A sprung suction pad is guided by a steel tube that slides over a steel tongue, and this part runs between them, 800 a year. From the cross pin's axis (7.95 mm, along x), the tongue reaches from -7 to +10.5 mm, is 9 mm thick in x, and rocks 5° each way about the pin until its tapered edges lie on faces 14.2 mm apart in y; above it the steel widens to 15 mm. The tube's bore is 16 mm in x by 21 mm in y with 1 mm corners and 8.4 mm slots for the pin, its rim is at +7.8 mm with the spring extended, and after 15 mm of travel a bar 13 mm wide in y comes up to -8 mm and a plate to -14 mm. A knock of 200 N acts 49.5 mm below the pin; water and foam get in.

The part needs to slide on wet steel and take a tilting load, so it is acetal, milled from bar with a broached pocket.

Outside it is 15.7 x 20.7 mm, 0.3 mm under the bore each way, with 1.5 mm corners that clear the tube's. Length resists tilting, so it uses the height there is: 9.5 mm above the pin, 1 mm short of the wide steel, and 13.5 mm below, 0.5 mm short of the plate. About 21 mm then bears in the tube when extended.

The pocket is 9.1 x 14.2 mm. Its long faces keep the tongue square, and its end faces stop the rocking. Below -7 mm the side walls are cut away, leaving two legs 3.25 mm thick that pass the 13 mm bar with 0.6 mm each side.

The knock gives 9.9 N m. Counting only the 9.3 mm of flat face beside the slots, 14.8 mm high, the edge pressure is about 30 MPa, which acetal stands for a short knock. An 8 mm hole takes the pin.

The part in CadQuery (millimetres):

```python
"""Slider. Acetal box round the tongue, and all that rubs in the guide tube; its legs pass beside the guide's foot. The pivot is the X axis."""

import cadquery as cq

TONGUE_BELOW = 7
GUIDE_W = 20
GUIDE_DEPTH = 25
GUIDE_WALL = 2
SLIDER_ABOVE, SLIDER_BELOW, SLIDER_R, SLIDER_LEAD, SLIDE_PLAY = 9.5, 13.5, 1.5, 0.5, 0.3
POCKET_W, POCKET_L = 9.1, 14.2  # for the tongue
PIVOT_D = 8
GUIDE_IN_W, GUIDE_IN_DEPTH = GUIDE_W - 2 * GUIDE_WALL, GUIDE_DEPTH - 2 * GUIDE_WALL
SLIDER_W, SLIDER_DEPTH = GUIDE_IN_W - SLIDE_PLAY, GUIDE_IN_DEPTH - SLIDE_PLAY

slider = (
    cq.Workplane("XY", origin=(0, 0, -SLIDER_BELOW))
    .rect(SLIDER_W, SLIDER_DEPTH)
    .extrude(SLIDER_ABOVE + SLIDER_BELOW)
    .edges("|Z")
    .fillet(SLIDER_R)
    .faces("<Z")
    .edges()
    .chamfer(SLIDER_LEAD)
    .cut(cq.Workplane("XY").box(POCKET_W, POCKET_L, 3 * SLIDER_BELOW))
    .cut(
        cq.Workplane("XY", origin=(0, 0, -TONGUE_BELOW))
        .rect(GUIDE_W, POCKET_L)
        .extrude(-SLIDER_BELOW)
    )
    .cut(cq.Workplane("YZ").circle(PIVOT_D / 2).extrude(GUIDE_W, both=True))
)

result = slider
```
